One of two side plates of a spring motor inside a toy's body. Positions are (forward, up) from the arbor axis, in mm; heights are from the plate's inner face.

- Turning shafts: arbor 3.5 at (0, 0); 2.0 at (0, 14); 1.5 at (−8.8, 20.6) and (−8.8, 29.1).
- Fixed rods, 3.0: (0, −15) and (−7, −15). The first carries 26 N upward.
- The other plate stands 13 off. Its tabs, 3 × 0.8, come through at (13.4, −4), (13.4, 18) and (−13.4, 9).
- A coiled spring, 5 wide, lies 0.6 to 5.6 high and must stay within radius 12 of the arbor, but for its outer end, which loops round the first rod. A gear of radius 12.4 turns 5.95 high.
- Cranks and legs move from 1.0 outside the inner face.
- The body's back wall is 16.3 behind at 6 below the arbor and 15.5 behind at 27 above it. The motor is held there.
- A bar, 4.3 across, crosses at (0, 29.5).
- Dry rooms; 2,000 a year.

The plate must locate six shafts, cage a spring and hold the motor to the body, with 1.0 mm for its thickness. I use 0.8 mm DC01, laser cut, bent and zinc plated. All six holes are reamed in one jig with 0.1 mm of play, because gear centres depend on them. The loaded rod bears on its hole with 26/(3 × 0.8) = 11 MPa.

Four lugs are cut out of the plate itself and bent upright on the diagonals round the arbor, clear of the rod below and the shaft above. Their inner faces stand at radius 11.5 mm. They end 5.2 mm high, 0.75 mm short of the gear.

The top edge stops below the crossing bar, and only a horn behind it rises to carry the highest pivot. Two more horns bear on the back wall, and a 3.5 mm tab on each passes through and is folded at assembly. Three slots take the other plate's tabs.

The model, in CadQuery:

```python
"""Flat plate, with its back tabs folded as in the finished toy.

Here x is forward, y is up from the floor under the toy, and z is inward. The arbor is at (0, 77); the outer face is z = 0 and the inner face z = 0.8.
Names in X, Y or Z, and the trunk's functions, go by the toy instead: x across it, y forward, z up.
"""

import math
import cadquery as cq

TIN = 0.35  # tinplate of all shells: DC01 that is tinned and lacquered in the flat, and then drawn
PLAY = 0.1  # of a shaft or pin in a drilled or reamed hole
SLOT_PLAY = 0.2  # of a tab or rivet in a cut opening
STEEL = 0.8  # sheet of both plates
HEIGHT = 140
ARBOR_Z = 77
HIP_Z = 62
LINK_Y = -7  # the second fixed rod stands behind the first
BELLY_Z = 55
TRUNK = [(BELLY_Z, 17, 11.5, 3.8), (55.3, 18.8, 13, 3.8), (56.4, 20.7, 14.4, 3.7), (58.5, 22.4, 15.4, 3.5), (62, 23.7, 16, 3.3),
         (67.2, 24.3, 16.4, 3.2), (68.3, 25, 17.1, 3.2), (76.3, 25.2, 17.3, 3.2), (77.4, 24.5, 16.7, 3.2), (88, 24.7, 17, 3.1),
         (94, 24.2, 17, 3), (100, 22.6, 16.8, 2.9), (105, 20.5, 16.3, 2.8), (110, 18.2, 14.4, 2.6), (113, 16.8, 13, 2.5),
         (116, 15.6, 12.7, 2.4), (121, 14.3, 12.5, 2.3), (127, 13.6, 12.2, 2.2)]
TORSO_LAP = 1.5  # a shell's curve runs on past the seam, which gives it draft
TAB_W = 3  # width of the other plate's tabs
BACK_TAB_Z, BACK_TAB_W, BACK_TAB_REACH = (71, 104), 3.5, 3.4
SEAT_DEPTH, SEAT_RIM = 0.45, 0.5  # dent round each motor tab
ROD_D = 3
FRAME_X, PLATE_T = 6.5, STEEL  # inner face of a plate
FRAME_Y, FRAME_Z = 13, (58.5, 103)  # inner face of a flange; lower and upper edge
FLANGES = [(1, 69, 99, (73, 95)), (-1, 80, 92, (86,))]  # of the other plate: side, from z, to z, tabs
MODULE = 0.5
MAIN_TEETH, SECOND_TEETH, PINION_TEETH = 48, 36, 8
CRANK_Z = ARBOR_Z + MODULE * (MAIN_TEETH + PINION_TEETH) / 2
ESCAPE_ANGLE, ESCAPE_REACH = 143, MODULE * (SECOND_TEETH + PINION_TEETH) / 2
ESCAPE = (ESCAPE_REACH * math.cos(math.radians(ESCAPE_ANGLE)), CRANK_Z + ESCAPE_REACH * math.sin(math.radians(ESCAPE_ANGLE)))
PALLET_REACH = 8.5
PALLET = (ESCAPE[0], ESCAPE[1] + PALLET_REACH)
SHAFT_D = 2
PIVOT_D = 1.5
ARBOR_D = 3.5
SPRING_W = 5
CAGE_R, LUG_W, LUG_ANGLE = 11.5, 3, 45  # four lugs keep the spring in


def blend(rows, at):
    """Rows at the shares `at` of their run, on curves through the given ones that never overshoot them."""
    steps = [max(math.dist(a[:2], b[:2]), math.dist(a[2:4], b[2:4]), abs(a[4] - b[4])) for a, b in zip(rows, rows[1:])]
    rates = [[(v - u) / h for u, v in zip(a, b)] for a, b, h in zip(rows, rows[1:], steps)]
    slopes = [rates[0], *([2 * p * q / (p + q) if p * q > 0 else 0 for p, q in zip(a, b)] for a, b in zip(rates, rates[1:])), rates[-1]]
    run, out = [0], []
    for h in steps:
        run.append(run[-1] + h)
    for share in at:
        k = min(sum(r <= share * run[-1] for r in run), len(steps)) - 1
        h, t = steps[k], (share * run[-1] - run[k]) / steps[k]
        out.append(tuple((1 + 2 * t) * (1 - t) ** 2 * a + t * (1 - t) ** 2 * h * p + t * t * (3 - 2 * t) * b + t * t * (t - 1) * h * q
                         for a, b, p, q in zip(rows[k], rows[k + 1], slopes[k], slopes[k + 1])))
    return out


def across(rows):
    """Rows (height, half width, depth, fullness) of a symmetric shape, as rows from edge to edge."""
    return [(-w, z, w, z, depth, n) for z, w, depth, n in rows]


def round_end(row, reach, upright):
    """Rows that close a shape `reach` beyond this row, as a dome."""
    a, b = cq.Vector(*row[:2]), cq.Vector(*row[2:4])
    middle, half, way = (a + b) * 0.5, (b - a).Length / 2, (b - a).normalized()
    out = []
    for angle in (15, 30, 45, 60, 75, 85):
        sin, cos = math.sin(math.radians(angle)), math.cos(math.radians(angle))
        centre = middle + cq.Vector(-way.y, way.x) * (reach * sin)
        w, h = half * cos, upright + (row[4] - upright) * cos
        p, q = centre - way * w, centre + way * w
        out.append((p.x, p.y, q.x, q.y, h, row[5]))
    return out


TRUNK_ROWS = across(TRUNK)
TRUNK_ROWS += round_end(TRUNK_ROWS[-1], HEIGHT - TRUNK[-1][0], 1 - TORSO_LAP)


def trunk_at(z):
    """Half width, half depth and fullness of the trunk at a height."""
    fine = blend(TRUNK_ROWS, [k / 2000 for k in range(2001)])
    row = min(fine, key=lambda r: abs(r[1] - z))
    return row[2], row[4], row[5]


def skin_depth(x, z):
    """How far the trunk's skin stands from the seam."""
    w, depth, n = trunk_at(z)
    return (depth + TORSO_LAP) * (1 - abs(x / w) ** n) ** (1 / n) - TORSO_LAP


BACK_TABS = [(z, skin_depth(FRAME_X - 2, z) - SEAT_DEPTH - TIN) for z in BACK_TAB_Z]  # height, and how far behind the seam the shell's inside is
FRAME_EDGE = FRAME_Y - 2 * PLATE_T
LUG_ROOT = CAGE_R + 2 * PLATE_T
LUG_HIGH = SPRING_W + 0.2  # above the plate
LUG_FLAT = 1.4 * PLATE_T * math.pi / 2 + LUG_HIGH - PLATE_T  # its length before it is bent


def bearings(arbor_d):
    """A frame plate's holes, which are drilled and reamed in one jig."""
    shafts = (((0, ARBOR_Z), arbor_d), ((0, CRANK_Z), SHAFT_D), (ESCAPE, PIVOT_D), (PALLET, PIVOT_D), ((0, HIP_Z), ROD_D), ((LINK_Y, HIP_Z), ROD_D))
    return [(*at, d + PLAY) for at, d in shafts]


def flat_plate(edge):
    """The outline to x = +-edge, and two horns that bear on the back shell, with all openings."""
    horn = PALLET[1] + 3
    plate = (
        cq.Workplane("XY")
        .polyline([(-FRAME_EDGE, FRAME_Z[0]), (FRAME_EDGE - 4, FRAME_Z[0]), (edge, FRAME_Z[0] + 6), (edge, FRAME_Z[1] - 3), (FRAME_EDGE - 2, FRAME_Z[1]),
                   (-3, FRAME_Z[1]), (PALLET[0] + 2.5, horn), (-FRAME_EDGE, horn), (-edge, FRAME_Z[1] - 1), (-edge, FRAME_Z[0] + 6)])
        .close()
        .extrude(PLATE_T)
    )
    for z, inside in BACK_TABS:
        plate = plate.moveTo(-(inside + 10.8) / 2, z).rect(inside - 10.8, BACK_TAB_W + 2 * SEAT_RIM).extrude(PLATE_T)
    plate = (
        plate.pushPoints([(side * (FRAME_Y + PLATE_T / 2), z) for side, _, _, tabs in FLANGES for z in tabs])
        .rect(PLATE_T + SLOT_PLAY, TAB_W + SLOT_PLAY)
        .cutBlind(PLATE_T)
    )
    length = LUG_FLAT + 2.4 * PLATE_T
    windows = (
        cq.Workplane("XY", origin=(0, ARBOR_Z, 0))
        .polarArray(LUG_ROOT + PLATE_T - length / 2, LUG_ANGLE, 360, 4)
        .rect(length, LUG_W + 2.8 * PLATE_T)
        .extrude(PLATE_T)
    )
    plate = plate.cut(windows)
    for x, y, d in bearings(ARBOR_D):
        plate = plate.moveTo(x, y).circle(d / 2).cutBlind(PLATE_T)
    return plate


plate = flat_plate(FRAME_Y + 2.1)

# a lug, with a right-angle bend of inner radius PLATE_T
lug = (
    cq.Workplane("XZ")
    .moveTo(LUG_ROOT + PLATE_T, 0)
    .hLineTo(LUG_ROOT)
    .tangentArcPoint((-2 * PLATE_T, 2 * PLATE_T))
    .vLineTo(LUG_HIGH + PLATE_T)
    .hLine(PLATE_T)
    .vLineTo(2 * PLATE_T)
    .tangentArcPoint((PLATE_T, -PLATE_T))
    .hLineTo(LUG_ROOT + PLATE_T)
    .close()
    .extrude(LUG_W / 2, both=True)
)
for k in range(4):
    plate = plate.union(lug.rotate((0, 0, 0), (0, 0, 1), LUG_ANGLE + 90 * k).translate((0, ARBOR_Z, 0)))

# the tabs through the back shell, folded inward
back_tab = (
    cq.Workplane("XY")
    .box(PLATE_T, BACK_TAB_W, BACK_TAB_REACH, centered=(False, True, False))
    .edges("|X and >Z")
    .fillet(min(BACK_TAB_W, BACK_TAB_REACH) * 0.45)
    .edges("|Y and <X and <Z")
    .fillet(0.9 * PLATE_T)
    .union(cq.Workplane("XY").box(TIN, BACK_TAB_W, PLATE_T, centered=(False, True, False)).translate((PLATE_T, 0, 0)))
)
for z, inside in BACK_TABS:
    plate = plate.union(back_tab.translate((-inside - TIN - PLATE_T, z, 0)))

result = plate
```
